A robot's castor is 188 mm tall, but its steel base plate has to sit with its underside 213.4 mm above the floor. Fill the difference.

The castor's top plate is 124 × 90 mm, with four 9 mm holes at 100 mm across the robot and 66 mm along it. Four M8 × 45 screws come up through it into threads in the base plate on the same pattern. Around the swivel axis there is room for 75 mm to each side and 55 mm along.

If the robot is tilted, one castor can carry all 981 N. When its wheel meets a door sill, about 160 N pushes back at floor level. The robot is tall, so weight down here is welcome. Floors are mopped. Two per robot make 240 a year.

The gap is 25.4 mm, which is a stock plate thickness, so the piece is laser-cut from mild steel with no work on its faces. Four spacer tubes would also bridge it, but they are loose pieces to line up overhead and leave the castor's thin top plate bearing on four small rings. A solid block supports all of it and adds about 2.4 kg low in the robot.

The outline is 130 × 96 mm with R12 corners, 3 mm beyond the castor's plate all round. The 9 mm holes are drilled, as they are long and narrow for the laser.

The sill's 160 N at 213 mm makes 34 N m, about 520 N on a pair of screws 66 mm apart, which is little for M8. Powder coat all over keeps off mop water; there is no thread to mask.

CAD program (CadQuery, mm):

```python
"""Castor block."""

import cadquery as cq

CASTOR_HOLES = (100, 66)
BLOCK_T = 25.4  # over each castor


block = (
    cq.Workplane("XY")
    .rect(CASTOR_HOLES[0] + 30, CASTOR_HOLES[1] + 30)
    .extrude(BLOCK_T)
    .edges("|Z")
    .fillet(12)
    .pushPoints([(i * CASTOR_HOLES[0] / 2, k * CASTOR_HOLES[1] / 2) for i in (-1, 1) for k in (-1, 1)])
    .circle(9 / 2)
    .cutThruAll()
)

result = block
```
